Inside an eyelash curler, a lever has to push a pad carrier up and pull it down again. This part connects them. Datum is the middle of the lever's hole, with Y along the hole, Z up and X toward the eye.

The lever is 2.86 mm thick with a 2.3 mm hole, and turns about 40° on this part. The carrier's floor is 0.6 mm thick, with 1.6 mm holes whose undersides are at x -9.4, y ±5.85, z 31.1. At each hole the floor falls about 8° away from the middle, and the hole is square to it. It must be held rigidly, with no more than 0.5 mm standing above the floor, since a soft pad lies there.

Closing pushes with 38 N. At full opening the part must stop against two 2.2 mm frame wires that spread upward, with axes through x -6.8, y ±5.9, z 15.9; the lever then pulls with up to 48 N. It works in front of an eye and gets damp. Yearly need: 300,000.

A single wire bent to a V does this with no joint of its own. Its bottom bend turns in the lever and its two legs hold the carrier on either side of the middle.

I choose 1.5 mm wire with a 2.5 mm bend. Threaded through 2.86 mm of lever, that bend takes up about 2.2 mm, so it just passes the 2.3 mm hole. Two knees in each leg lead it back from the lever to the carrier and set it against the frame's wires at full opening. There I estimate 300 MPa in the legs, still to be tested. Annealed stainless would bend, so it is 301, quarter-hard, which can still be upset.

After threading, a 2.2 mm collar is upset on each leg as a flat seat under the floor. The tip then fills the 1.6 mm hole and is peened to a 2.2 mm head, 0.4 mm high. Even if the carrier took the whole 48 N pull, and not the frame, the land under each head would see only about 13 MPa.

The part in CadQuery (millimetres):

```python
"""Link."""

from math import cos, radians, sin, tan
import cadquery as cq

ARM_ANGLE = 5
ARM = 12.3
JAW_X, JAW_R, JAW_TILT = 18.9, 17.1, 23
CARRIER_Z = 32.6
CARRIER_T = 0.6
LINK_WIRE = 1.5
LINK_HALF, LINK_R, LINK_DROP = 2.5, 2.5, 0.2  # the bottom bend inside the lever
LINK_KNEES = [(-3.5, 4.1, 13, 14), (-9.1, 5.3, 22.4, 7)]  # x, y, z, radius
LINK_ANGLE = 20
COLLAR_D, COLLAR_H, COLLAR_R = 2.2, 0.9, 0.3
TIP_HOLE, PEEN_H = 1.6, 0.4
SIDES = (1, -1)
FALL = tan(radians(JAW_TILT))
LINK_AT = cq.Vector(ARM * cos(radians(ARM_ANGLE)), 0, ARM * sin(radians(ARM_ANGLE)))
CARRIER_AT = cq.Vector(JAW_X, 0, CARRIER_Z)


def bent_wire(corners, d):
    """A round wire through corners (point, bend radius)."""
    points = [point for point, _ in corners]
    edges = []
    start = points[0]
    for before, (corner, r), after in zip(points, corners[1:-1], points[2:]):
        back = (before - corner).normalized()
        ahead = (after - corner).normalized()
        trim = r / tan(back.getAngle(ahead) / 2)
        bend_start, bend_end = corner + back * trim, corner + ahead * trim
        edges.append(cq.Edge.makeLine(start, bend_start))
        edges.append(cq.Edge.makeTangentArc(bend_start, back * -1, bend_end))
        start = bend_end
    edges.append(cq.Edge.makeLine(start, points[-1]))
    path = cq.Wire.assembleEdges(edges)
    section = cq.Plane(origin=points[0], normal=points[1] - points[0])
    return cq.Workplane(section).circle(d / 2).sweep(path)


def link_corners(beyond):
    """The link's corners; its legs run this far beyond the underside of the carrier."""
    legs = []
    for side in SIDES:
        knees = [(cq.Vector(x, side * y, z), r) for x, y, z, r in LINK_KNEES]
        seat = link_seat(side).origin + CARRIER_AT - LINK_AT
        end = seat + (seat - knees[-1][0]).normalized() * beyond
        legs.append([(cq.Vector(0, side * LINK_HALF, -LINK_DROP), LINK_R), *knees, (end, 0)])
    return legs[0][::-1] + legs[1]


def jaw_plane(angle):
    """An upright section through the jaws: x outward, y up."""
    out = cq.Vector(-cos(angle), sin(angle), 0)
    origin = out * JAW_R - cq.Vector(0, 0, FALL * JAW_R * (1 - cos(angle)))
    return cq.Plane(origin=origin, xDir=out, normal=cq.Vector(out.y, -out.x, 0))


def link_seat(side):
    """The underside of the carrier where a leg of the link meets it."""
    plane = jaw_plane(side * radians(LINK_ANGLE))
    normal = cq.Vector(0, 0, 1) + plane.zDir * (side * FALL * sin(radians(LINK_ANGLE)))
    return cq.Plane(origin=plane.origin, xDir=plane.xDir, normal=normal)


# Each tip is upset: a flat-topped collar under the carrier's floor, and a head above it
tip = (
    cq.Workplane("XZ")
    .moveTo(0, -COLLAR_H)
    .lineTo(COLLAR_D / 2 - COLLAR_R, -COLLAR_H)
    .tangentArcPoint((COLLAR_R, COLLAR_R))
    .lineTo(COLLAR_D / 2, 0)
    .lineTo(TIP_HOLE / 2, 0)
    .lineTo(TIP_HOLE / 2, CARRIER_T)
    .lineTo(COLLAR_D / 2, CARRIER_T)
    .lineTo(COLLAR_D / 2, CARRIER_T + PEEN_H - COLLAR_R)
    .tangentArcPoint((-COLLAR_R, COLLAR_R))
    .lineTo(0, CARRIER_T + PEEN_H)
    .close()
    .revolve(360, (0, 0, 0), (0, 1, 0))
)

link = bent_wire(link_corners(-COLLAR_H / 2), LINK_WIRE)
for side in SIDES:
    seat = cq.Location(CARRIER_AT - LINK_AT) * link_seat(side).location
    link = link.union(cq.Workplane(obj=tip.val().moved(seat)))

result = link
```
